Between a robot's shoulder drive and its arm sits a spacer that passes on the full drive torque, 176 N m at peak. It also has to close the view into the torso. Each robot has two, so 200 a year.

Datum: the drive's axis, with z = 0 on its output face and distances counted outwards, in mm.

- **Output ring:** 62 in diameter, with eight M5 threads on a 48 circle, the first at 22.5°. Two 5 mm pins stand 12 out of it on the same circle, at ±135°.
- **Drive case:** fixed, 85 in diameter, its front face at z = −1.5.
- **Arm:** a flat boss, 72 × 62, begins at z = 8. The screws and pins run on into it.
- **Torso cover:** a fixed round opening, 114 across, surrounds the spacer.
- **Cables:** a 10 mm way along the axis stays open.

At the 48 mm bolt circle, 176 N m becomes 176 / 0.024 = 7.3 kN. Eight M5 screws at roughly 8 kN preload each and a friction of 0.15 hold about 9.6 kN, and the two pins back them up. So the spacer needs flat, parallel faces and solid metal between them. I turn it from 6061-T6 bar, then drill eight 5.5 mm holes and ream two of 5.05 mm.

The web is 8 mm thick, which fills the distance to the arm. A 62.05 mm recess, 1 mm deep, centres the disc on the output ring. The rim round it stops 0.5 mm short of the fixed case, so it turns freely.

The outside diameter is 110 mm. A disc of 100 mm would cover the 85 mm case, but leave a ring 7 mm wide open to the torso's inside. At 110 mm the view is closed but for a running gap of 2 mm, which the disc needs to turn in the fixed cover. A 16 mm centre hole clears the cables, and the outer edge has a 2 mm chamfer. The disc is painted silver where it shows. The recess, the holes and both clamped faces are masked and stay bare: a coat only 0.03 mm thick would take up the recess's 0.05 mm of play, and paint under the screws would settle and cost preload.

The part in CadQuery (millimetres):

```python
"""Shoulder disc. z = 0 is the drive's output face, but z runs inwards here, against the brief: the arm's side lies at z = -8."""

import cadquery as cq

SLIP = 0.05
CLEARANCE = 5.5
PILOT = 1
DOWEL_ANGLE = 135

FACE = 62
OUT_COUNT, OUT_CIRCLE = 8, 48
DOWEL_D = 5

DISC_D = 110  # closes the torso cover's opening of 114, but for a running gap of 2
DISC_T = 8
BORE = 16

bore_r, face_r, disc_r = BORE / 2, (FACE + SLIP) / 2, DISC_D / 2

disc = (
    cq.Workplane("XZ")
    .polyline([
        (bore_r, 0),
        (face_r, 0),
        (face_r, PILOT - 0.3),
        (face_r + 0.3, PILOT),
        (disc_r - 0.5, PILOT),
        (disc_r, PILOT - 0.5),
        (disc_r, -DISC_T + 2),
        (disc_r - 2, -DISC_T),
        (bore_r + 0.5, -DISC_T),
        (bore_r, -DISC_T + 0.5),
    ])
    .close()
    .revolve(360, (0, 0), (0, 1))
)

# The screws that hold a link on the output face.
disc = (
    disc.copyWorkplane(cq.Workplane("XY"))
    .polarArray(OUT_CIRCLE / 2, 180 / OUT_COUNT, 360, OUT_COUNT)
    .hole(CLEARANCE)
)

# The reamed holes that the pins slide into, through the disc into the arm's boss
disc = (
    disc.copyWorkplane(cq.Workplane("XY"))
    .polarArray(OUT_CIRCLE / 2, DOWEL_ANGLE, 360 - 2 * DOWEL_ANGLE, 2)
    .hole(DOWEL_D + SLIP)
)

result = disc
```
